Fertiliser dust must not reach the circuit board in a drone's spreader box. Design the seal between box and lid; 150 a year. The datum is the box's centre.

The box is 166 × 88 mm outside, corners rounded at 4, with walls 2.5 thick. A round chute of 70 mm bore with a 2 mm wall passes through the middle, with a room on either side. It stands 4.5 mm clear of the long walls. Granules run down the chute, so its rim has to be sealed as well. Screws sit at x ±77, y ±38, each in a 6 mm post that stands 1.4 mm above the rim and stops the lid. The solid corner blocks round them reach in to x ±73 and y ±34.

The board hangs from the lid to below the rim, so it passes through the seal whenever the lid goes on or off. It is 36 × 62 mm: along x it lies from 42 to 78 mm from the centre, and along y it reaches 31 mm to each side. The lid is opened for repair and must seal again. The screws go into plastic, so they can't pull hard.

The posts fix the gap at 1.4 mm, so the seal has to fill it at a light load. I choose closed-cell foam, 2 mm thick. It is squeezed by 30 percent, which the small screws manage, and it springs back when the lid is opened.

It is cut by laser in one piece, since a die isn't worth making for 150 a year. The outside follows the box. Along the long walls and round the chute the foam overhangs by 3 mm towards the two rooms, so it bridges the 4.5 mm between them and still covers the rim if it is laid a little off centre. Round the chute it forms a ring from 70 to 80 mm across, which stays 2 mm clear of the board. That ring joins the long sides and keeps the gasket in shape while it is handled.

Four 6.5 mm holes drop over the posts and locate it.

At the two end walls and round the corner blocks the overhang is only 1 mm, because the board has to pass. With 3 mm there too, the opening would end 77.5 mm from the centre. The board reaches 78, so its end would drag on the foam by 0.5 mm each time the lid goes on or off, and its sides would have no clearance at the corner blocks. With 1 mm the board has 1.5 mm at its end and 2 mm at its sides. The holes let the foam shift by only 0.25 mm on the 6 mm posts, so 1 mm still covers the rim.

The model, in FreeCAD:

```python
"""Lid gasket."""

import math
import FreeCAD as App
import Part
from FreeCAD import Vector

OUTLET_BORE = 70
BOX_L = 166
BOX_W = 88
BOX_WALL = 2.5
BOX_BOLTS = [(x, y) for x in (-77, 77) for y in (-38, 38)]
FOAM_T = 2
END_OVERHANG = 1  # at the end walls and corner blocks, so that the board passes
LID_POST = 6
LID_GASKET_HOLES = {LID_POST + 0.5: BOX_BOLTS}


def centred_box(length, width, x=0, y=0):
    return Part.makeBox(length, width, FOAM_T, Vector(x - length / 2, y - width / 2, 0))


def rounded_box(length, width, radius, x=0, y=0):
    box = centred_box(length, width, x, y)
    return box.makeFillet(radius, [e for e in box.Edges if e.BoundBox.ZLength > FOAM_T / 2])


def box_rooms(inset, ends=0):
    """The chute and the rooms beside it, inset from their walls, and by ends from the end walls and corner blocks."""
    rooms = centred_box(BOX_L - 2 * (BOX_WALL + ends), BOX_W - 2 * (BOX_WALL + inset))
    blocks = [
        rounded_box(12 + 2 * ends, 12 + 2 * ends, 4 + ends, x + math.copysign(2, x), y + math.copysign(2, y))
        for x, y in BOX_BOLTS
    ]
    chute_wall = Part.makeCylinder(OUTLET_BORE / 2 + 2 + inset, FOAM_T)
    # Turn the seam to +y, clear of the rooms' curved walls
    chute_wall.rotate(Vector(0, 0, 0), Vector(0, 0, 1), 90)
    rooms = rooms.cut(blocks + [chute_wall])
    return rooms.fuse(Part.makeCylinder(OUTLET_BORE / 2, FOAM_T))


piece = rounded_box(BOX_L, BOX_W, 4)
piece = piece.cut(box_rooms(BOX_WALL + 0.5, END_OVERHANG))
for d, places in LID_GASKET_HOLES.items():
    piece = piece.cut([Part.makeCylinder(d / 2, FOAM_T, Vector(x, y, 0)) for x, y in places])

result = piece
Part.show(result)
```
